In a spring grinder, two guide shoes lead the springs under a 660 mm wheel. This part holds both shoes in front of the carrier that sets their height. Sizes are from the wheel's upright axis.

- Carrier: its front face is 212 mm forward, its lower edge level with the shoes' tops.
- Hood: an upright wall of 342 mm outside radius, 104 mm high. Its 4 mm top is joined to the carrier.
- Shoes: 130 to 352 mm to either side. Each has three M10 threads, at 160 and 335 mm aside, 365 mm forward, and at 335 mm aside, 240 mm forward.
- With short springs, the loading plate's 80 mm hub, 425 mm forward, must pass.
- A guard collar leaves 375 mm to either side, up to 400 mm forward.
- Springs may lift one shoe with the whole grinding thrust of 2.5 kN, 390 mm forward.
- Abrasive dust; 40 a year.

The shoes need one flat seat, so I cut the ledge by laser from 10 mm S235 and paint it with the carrier's weldment. It is 728 mm wide and reaches from the carrier to 390 mm forward. An arc of 342 mm radius fits the outside of the hood's wall.

With 2.5 kN on one shoe, the moment at the carrier is 2.5 kN x 178 mm = 445 N m. One arm of the ledge, 96 mm wide, would see 445,000 / 1600 = 278 N/mm² alone, which is above yield. I therefore weld the ledge along the hood's wall. Ledge and hood top, 101 mm apart, then share the moment as a pair of 4.4 kN forces in their planes.

The hub would overlap the front edge by 5 mm. A notch of 45 mm radius clears it by 5 mm and leaves 38 mm of steel in front of the hood. Six 11 mm holes take the shoes' screws.

The model, in CadQuery:

```python
"""Shoe ledge. The wheel's upright axis stands at x = 0, y = 175; forward is -Y, and z is the height above the floor."""

import cadquery as cq

SIDES = (-1, 1)
WHEEL_D = 660
WHEEL_Y = 175
WORK_Z = 990
SPRING_L = 80
WHEEL_ROOM = WHEEL_D / 2 + 8
SHIELD_Y = (-25, -13)
SHOE_Z = (WORK_Z + SPRING_L + 2, WORK_Z + SPRING_L + 22)
HOOD_T = 4
LEDGE_T = 10
CARRIER_Y = (SHIELD_Y[0] - 12, SHIELD_Y[0])
PLATE_Y = -250
HUB_ROOM_D = 90
CLEAR = {3: 3.4, 4: 4.5, 5: 5.5, 6: 6.6, 8: 9, 10: 11, 12: 13.5, 16: 17.5}

SHOE_X, SHOE_FRONT = (130, 364), -215  # the shoes rise into the roof's collar
SHOE_SCREWS = [(160, -190), (335, -190), (335, -65)]
LEDGE_SCREWS = [(side * x, y) for side in SIDES for x, y in SHOE_SCREWS]

base = cq.Workplane("XY", origin=(0, 0, SHOE_Z[1]))

ledge = (
    base.polyline([
        (SHOE_X[1], SHOE_FRONT),
        (SHOE_X[1], CARRIER_Y[0]),
        (-SHOE_X[1], CARRIER_Y[0]),
        (-SHOE_X[1], SHOE_FRONT),
    ])
    .close()
    .extrude(LEDGE_T)
    .edges("|Z").edges("<Y").fillet(20)
)

wheel_room = base.center(0, WHEEL_Y).circle(WHEEL_ROOM + HOOD_T).extrude(LEDGE_T)
# passes the plate's hub when the springs are short
hub_room = (
    cq.Workplane("XY", origin=(0, PLATE_Y, SHOE_Z[1]))
    .circle(HUB_ROOM_D / 2)
    .extrude(LEDGE_T)
)
screw_holes = (
    cq.Workplane("XY", origin=(0, 0, SHOE_Z[1]))
    .pushPoints(LEDGE_SCREWS)
    .circle(CLEAR[10] / 2)
    .extrude(LEDGE_T)
)

result = ledge.cut(wheel_room).cut(hub_room).cut(screw_holes)
```
